Brake pedal pressure, or a separate electrically controlled pressure, must push a trailer brake valve. This piston turns either into force.
- Datum: the joint face the piston moves towards; depths run away from it.
- Bore: 22 mm to 30 mm deep, then 16 mm to 51.5 mm. In front of the joint is an 18.5 mm hole.
- Pedal oil, up to 40 bar, enters the small bore through a 3 mm hole at 49.5 mm deep. The other oil, up to 7 bar, enters at 27.5 mm. The two must not mix.
- The piston pushes a 17 mm ring whose rear face is 5 mm deep at rest. Behind it stand a 15 mm collar, 4 mm long, and a central stem, 3 mm long, that can come 4 mm further.
- Travel is 5 mm, ending on the joint face.
- Seal drag should stay near 10 N.
- 3,000 a year, oil -20 to 100 °C.

Two pressures and one push call for a stepped piston. Pedal oil acts on the 16 mm tail, and the other on the shoulder behind the 22 mm head. It is turned from C45. Seal rings do the sealing, so the body runs with 0.05 mm of play and needs no hardening.

Each diameter has one 2.2 mm groove for a PTFE ring over an O-ring, which drags little. The grooves sit 11 and 36.5 mm from the front, so over the whole 5 mm neither ring crosses an oil hole or a bore step.

The length is 46.5 mm: the 51.5 mm bore less the travel. The last 3 mm is a 5 mm pip. It meets the bore's floor at rest and keeps a space open to the pedal oil's hole.

The front pocket, 15.25 mm wide and 7 mm deep, takes the collar and gives the stem its 4 mm. The rim round it pushes the ring and lands on the joint: 804 N over about 110 mm² is 7 MPa.

The model, in build123d:

```python
"""Pilot piston. z = 0 is its front, 5 mm deep from the joint at rest; z runs deeper into the bore."""

from build123d import *

GUIDE_TAIL = 3
LIMITER_STROKE = 4
SHROUD_D = 15
PISTON_D, PISTON_HEAD, PILOT_D, PISTON_LENGTH, PIP_D, PIP = 22, 18, 16, 46.5, 5, 3
PISTON_POCKET, MOUTH = (SHROUD_D + 0.25, GUIDE_TAIL + LIMITER_STROKE), 0.4
PISTON_RINGS = {"head": (PISTON_D, 17.1, 11), "tail": (PILOT_D, 11.1, 36.5)}  # bore, root and place of the ISO 7425-1 grooves
PISTON_GROOVE = 2.2
PLAY = 0.05


def section(*points):
    """Half the section of a round piece, from (diameter, z) points."""
    with BuildSketch(Plane.XZ) as half:
        with BuildLine():
            Polyline([(d / 2, z) for d, z in points], close=True)
        make_face()
    return half.sketch


def band(root, z0, z1, outside=50):
    return section((root, z0), (outside, z0), (outside, z1), (root, z1))


head, tail, end = PISTON_D - PLAY, PILOT_D - PLAY, PISTON_LENGTH - PIP
with BuildPart() as p:  # pedal oil acts on its tail, the other oil on its shoulder
    revolve(section((0, 0), (head, 0), (head, PISTON_HEAD - 0.5), (head - 1, PISTON_HEAD), (tail, PISTON_HEAD), (tail, end - 0.5),
                    (tail - 1, end), (PIP_D, end), (PIP_D, PISTON_LENGTH), (0, PISTON_LENGTH)), Axis.Z)
    with Locations(Rot(180, 0, 0)):
        CounterSinkHole(PISTON_POCKET[0] / 2, PISTON_POCKET[0] / 2 + MOUTH, PISTON_POCKET[1], 90)
    for _, root, z in PISTON_RINGS.values():
        revolve(band(root, z - PISTON_GROOVE / 2, z + PISTON_GROOVE / 2), Axis.Z, mode=Mode.SUBTRACT)

result = p.part
```
